This axle turns one driven wheel of a crane trolley. Positions count from the wheel's middle plane, with the drive on the minus side.

- Wheel: hub from −70 to +70 mm, bore 80 mm, shrunk on and keyed
- Two bearings 70 × 125 × 38 mm, inner rings from 90 to 128 mm on each side
- A 20 mm loose spacer fits between hub and bearing on the minus side
- A lip seal for a 70 mm shaft outside the minus bearing
- Cross-shaft flange: bore 59.94 mm, hub from −155 to −275 mm, shrunk on and keyed; its end face must stay clear

The wheel carries 63 kN. If the other driven wheel slips, this axle takes the full peak torque of 2,130 N·m. It reverses all day. 60 a year.

Bending under the wheel rules. With 63 kN midway between bearings 218 mm apart, the moment is 3.4 kN·m; at 80 mm diameter, less the keyway, that is about 78 MPa, reversing with every turn. I take 42CrMo4 for its fatigue strength, turn it and grind the seats.

Everything but one bearing goes on from the drive end, so the diameters step up toward a 92 mm collar from 70 to 90 mm. The wheel stops against one side of it and the plus bearing against the other. The wheel seat is 80.09 mm for the shrink fit, the journals 70.02 mm.

The 60 mm drive end sees 50 MPa in torsion at peak torque. It stops at −270 mm, 5 mm inside the flange's face. Closed keyways, 22 and 18 mm wide, lie under the wheel and the flange. Total length is 400 mm.

CAD program (build123d, mm):

```python
"""Trolley drive axle."""

import math
from collections import namedtuple
from build123d import *

Thread = namedtuple("Thread", "pitch hole flats head")
M = {3: Thread(0.5, 3.2, 5.5, 2), 8: Thread(1.25, 9, 13, 5.3), 10: Thread(1.5, 11, 16, 6.4), 12: Thread(1.75, 14, 18, 7.5), 14: Thread(2, 14.2, 21, 8.8),
     16: Thread(2, 18, 24, 10), 20: Thread(2.5, 22, 30, 12.5), 24: Thread(3, 26, 36, 15)}  # ISO 4017
Key = namedtuple("Key", "name w h in_shaft in_hub length")
KEY = {60: Key("Key 18", 18, 11, 7, 4.4, 80), 70: Key("Key 20", 20, 12, 7.5, 4.9, 140), 80: Key("Key 22", 22, 14, 9, 5.4, 90),
       110: Key("Key 28", 28, 16, 10, 6.4, 180), 130: Key("Key 32", 32, 18, 11, 7.4, 155)}  # DIN 6885 A, by shaft
Cartridge = namedtuple("Cartridge", "name bore od width race spigot deep flange flange_t pcd bolt nose high seal seal_w seat collar spacer")
LARGE = Cartridge("Large", 120, 180, 46, 148, 210, 30, 290, 29, 252, 16, 204, 45, 150, 12, 130, 144, 32)  # bearing 23024
SMALL = Cartridge("Small", 70, 125, 38, 96, 150, 22, 220, 18, 186, 12, 146, 42, 90, 10, 80, 92, 20)  # bearing BS2-2214
BEARING_SET_BACK, END_FLOAT = 2, 0.6
PRESS, HUB_PRESS = 0.09, 0.06  # shrink fits of wheels, drum stubs and barrel couplings, and of the slimmer hubs
RING_FIT = 0.02  # bearing seats, m5 and N7
LARGE_JOURNAL, SMALL_JOURNAL = (size.bore + RING_FIT for size in (LARGE, SMALL))
PIN_PLAY = 0.2
LEAD_IN = 1
WHEEL_HUB = 200
BEAM_FACE = 160
TORQUE_PIN_D = 40
TORQUE_SHANK_D = 80
TORQUE_PIN_TAIL = 10
DRIVE_FACE = 225
TROLLEY_WHEEL_HUB = 140
SILL_FACE = 110
TROLLEY_AXLE_END = 270
HUB_BORE, HUB_SEAT = 60, 115  # of flanges, brake disc, sprockets and slip rings
FLANGE_HUB = 120
CARDAN_D = 180
Stage = namedtuple("Stage", "pinion wheel start width")  # pitch diameters, and the place along the shafts
FAST, SLOW, LAY_D = Stage(92, 512, -140, 100), Stage(126, 900, -30, 160), 100
CASE_FACE = 185
MESH_GAP = 0.1
DRUM_END = 905
DRUM_HUB_D = 220
DRUM_HUB_L = 200
STUB_END = 1290
COUPLING_BORE = 110
PEDESTAL_FACE = 1080
RETAINER_T = 20
SPROCKET_FROM = 1135
REEL_FACE = 420
REEL_WEB_AT = 150
REEL_Y = REEL_FACE - PEDESTAL_FACE
REEL_STUB_D = 88
HINGE_PIN, CYLINDER_PIN = 80, 60
TINE_W = 200
STRAP_W = 224
BOSS_D = 140
BUSH_OD = 100
BUSH_FLANGE = 8
LUG_T, LUG_GAP = 25, 242
EYE_T = 30
CROSSBEAM_T = 60
EYE_GAP = CROSSBEAM_T + 1
CYLINDER_EYE_W = 164
EYE_BUSH_OD = 75
PIN_HEAD = 20
PIVOT_SEAL_OD = {HINGE_PIN: 90, CYLINDER_PIN: 68}
PIVOT_SEAL_W = 4
Turned = namedtuple("Turned", "start outside inside keyways", defaults=((), ()))


def shoulder(size, face):
    return face - size.deep + BEARING_SET_BACK


def axle(size, face, hub, drive=None):
    inner = shoulder(size, face)
    outer = inner + size.width + 2
    journal = LARGE_JOURNAL if size is LARGE else SMALL_JOURNAL
    steps = [(journal, -inner), (size.seat + PRESS, hub / 2), (size.collar, inner), (journal, outer)]
    if not drive:
        return Turned(-outer, steps, (), [(size.seat, 0)])
    d, start, end = drive
    return Turned(-end, [(d, -start), *steps], (), [(size.seat, 0), (d, -(start + end) / 2)])


def cartridge(s):
    seat = BEARING_SET_BACK - s.deep + s.width + END_FLOAT
    return Turned(-s.deep, [(s.spigot - 0.1, 0), (s.flange, s.flange_t), (s.nose, s.high)],
                  [(s.od - RING_FIT, seat), (s.od - 12, s.high - s.seal_w - 4), (s.seal, s.high)])


def pin(d, grip):
    return Turned(-grip / 2 - PIN_HEAD, [(d + 14, -grip / 2), (d - PIN_PLAY, grip / 2 + 24)])


def sealed_bush(d, od, width):
    seat = width / 2 - PIVOT_SEAL_W - LEAD_IN
    return Turned(-width / 2, [(od + PRESS, width / 2)], [(PIVOT_SEAL_OD[d], -seat), (d, seat), (PIVOT_SEAL_OD[d], width / 2)])


def pitch_wheel(shaft, stage, d):
    """A gear of the reducer, drawn without its teeth"""
    return [(shaft, stage.start), (d - MESH_GAP, stage.start + stage.width)]


OUTPUT_SHOULDER, INPUT_SHOULDER, INPUT_TAIL = 245, 230, shoulder(SMALL, CASE_FACE) + SMALL.width + 2
PIN_GRIP = {"hinge": LUG_GAP + 2 * LUG_T, "cylinder": TINE_W, "swing": EYE_GAP + 2 * EYE_T}
TURNED = {
    "bridge_idler_axle": axle(LARGE, BEAM_FACE, WHEEL_HUB),
    "bridge_drive_axle": axle(LARGE, BEAM_FACE, WHEEL_HUB, (70, DRIVE_FACE, 450)),
    "trolley_idler_axle": axle(SMALL, SILL_FACE, TROLLEY_WHEEL_HUB),
    "trolley_drive_axle": axle(SMALL, SILL_FACE, TROLLEY_WHEEL_HUB, (HUB_BORE, TROLLEY_AXLE_END - HUB_SEAT, TROLLEY_AXLE_END)),
    "large_cartridge": cartridge(LARGE),
    "small_cartridge": cartridge(SMALL),
    "large_wheel_cartridge": cartridge(LARGE),
    "small_wheel_cartridge": cartridge(SMALL),
    "bearing_retainer": Turned(-RETAINER_T, [(LARGE.flange, 0), (LARGE.od - 0.2, BEARING_SET_BACK)], [(LARGE.od - 16, BEARING_SET_BACK)]),
    "large_spacer": Turned(0, [(LARGE.collar, LARGE.spacer)], [(LARGE.seat + 0.3, LARGE.spacer)]),
    "small_spacer": Turned(0, [(SMALL.collar, SMALL.spacer)], [(SMALL.seat + 0.3, SMALL.spacer)]),
    "torque_pin": Turned(-BEAM_FACE - TORQUE_PIN_TAIL, [(TORQUE_SHANK_D, DRIVE_FACE + 80), (TORQUE_PIN_D - 0.1, DRIVE_FACE + 160)]),
    "companion_flange": Turned(0, [(100, FLANGE_HUB - 20), (CARDAN_D, FLANGE_HUB)], [(HUB_BORE - HUB_PRESS, FLANGE_HUB)]),
    "input_shaft": Turned(-INPUT_TAIL, [*pitch_wheel(SMALL.bore, FAST, FAST.pinion), (SMALL.bore, INPUT_SHOULDER), (HUB_BORE, 340)], (), [(HUB_BORE, 285)]),
    "lay_shaft": Turned(-CASE_FACE, [*pitch_wheel(LAY_D, FAST, FAST.wheel), *pitch_wheel(LAY_D, SLOW, SLOW.pinion), (LAY_D, CASE_FACE)]),
    "output_shaft": Turned(-CASE_FACE, [*pitch_wheel(LARGE.bore, SLOW, SLOW.wheel), (LARGE.bore, OUTPUT_SHOULDER), (COUPLING_BORE, 435)], (), [(COUPLING_BORE, 340)]),
    "drum_hub": Turned(0, [(DRUM_HUB_D, DRUM_HUB_L)], [(LARGE.seat, DRUM_HUB_L)]),
    "drum_stub": Turned(DRUM_END - DRUM_HUB_L, [(LARGE.seat + PRESS, DRUM_END), (LARGE.collar, shoulder(LARGE, PEDESTAL_FACE)),
                                                (LARGE_JOURNAL, SPROCKET_FROM), (HUB_BORE, STUB_END)], (), [(HUB_BORE, SPROCKET_FROM + 55)]),
    "reel_stub": Turned(REEL_WEB_AT - 15, [(REEL_STUB_D, shoulder(SMALL, REEL_FACE)), (SMALL_JOURNAL, SPROCKET_FROM + REEL_Y), (HUB_BORE, 585)], [(34, 585)],
                        [(HUB_BORE, SPROCKET_FROM + REEL_Y + 55)]),
    "hinge_boss": Turned(-STRAP_W / 2, [(BOSS_D, STRAP_W / 2)], [(BUSH_OD, STRAP_W / 2)]),
    "hinge_bush": Turned(-80, [(BUSH_OD + PRESS, 0), (130, BUSH_FLANGE)],
                         [(HINGE_PIN, BUSH_FLANGE - PIVOT_SEAL_W - LEAD_IN), (PIVOT_SEAL_OD[HINGE_PIN], BUSH_FLANGE)]),
    "eye_bush": sealed_bush(CYLINDER_PIN, EYE_BUSH_OD, CYLINDER_EYE_W),
    "swing_bush": sealed_bush(HINGE_PIN, BUSH_OD, CROSSBEAM_T),
    "hinge_pin": pin(HINGE_PIN, PIN_GRIP["hinge"]),
    "cylinder_pin": pin(CYLINDER_PIN, PIN_GRIP["cylinder"]),
    "swing_pin": pin(HINGE_PIN, PIN_GRIP["swing"]),
}


def tan(a):
    return math.tan(math.radians(a))


def outline(*corners):
    Polygon(*corners, align=None)


def tapped(d, depth, *mouths):
    """Blind tapped holes; the z of each mouth points out of the metal."""
    core, drilled, top = (d - M[d].pitch) / 2, depth + 3 * M[d].pitch, (Align.CENTER, Align.CENTER, Align.MAX)
    with Locations(*mouths):
        Cylinder(d / 2, depth, align=top, mode=Mode.SUBTRACT)
        Cylinder(core, drilled, align=top, mode=Mode.SUBTRACT)
        with Locations((0, 0, -drilled)):
            Cone(0, core, core / tan(59), align=top, mode=Mode.SUBTRACT)


def shaft_keyway(d, middle, turn=0):
    with BuildSketch(Plane.YZ.rotated((0, 0, turn)).offset(d / 2 - KEY[d].in_shaft)) as slot:
        with Locations((0, middle)):
            SlotOverall(KEY[d].length + 0.4, KEY[d].w, rotation=90)
    extrude(slot.sketch, KEY[d].h, mode=Mode.SUBTRACT)


def stairs(start, steps, inward):
    """Radius and z along stepped diameters, with a lead-in on each edge that stands out."""
    corners, c = [], LEAD_IN * inward
    for k, (d, end) in enumerate(steps):
        proud = [not 0 <= i < len(steps) or (d - steps[i][0]) * inward > 0 for i in (k - 1, k + 1)]
        corners += [(d / 2 - c, start), (d / 2, start + LEAD_IN)] if proud[0] else [(d / 2, start)]
        corners += [(d / 2, end - LEAD_IN), (d / 2 - c, end)] if proud[1] else [(d / 2, end)]
        start = end
    return corners


def half_section(*corners):
    with BuildSketch(Plane.XZ) as half:
        outline(*corners)
    return half.sketch


def turned_section(shape):
    inside = stairs(shape.start, shape.inside, -1) if shape.inside else [(0, shape.start), (0, shape.outside[-1][1])]
    return half_section(*stairs(shape.start, shape.outside, 1), *inside[::-1])


TROLLEY_RIM_W = 120
TROLLEY_FLANGE_D = 290
TURNED["trolley_wheel"] = Turned(-TROLLEY_WHEEL_HUB / 2, [(140, -TROLLEY_RIM_W / 2), (TROLLEY_FLANGE_D, TROLLEY_RIM_W / 2), (140, TROLLEY_WHEEL_HUB / 2)],
                                 [(SMALL.seat, TROLLEY_WHEEL_HUB / 2)])
name = "trolley_drive_axle"
centre_taps = ()
key_turns = (0,)

shape = TURNED[name]
with BuildPart() as piece:
    revolve(turned_section(shape))
    for d, middle in shape.keyways:
        for turn in key_turns:
            shaft_keyway(d, middle, turn)
    for d, end in centre_taps:
        tapped(d, 2 * d, Location((0, 0, shape.outside[-1][1])) if end > 0 else Location((0, 0, shape.start), (180, 0, 0)))

result = piece.part
```
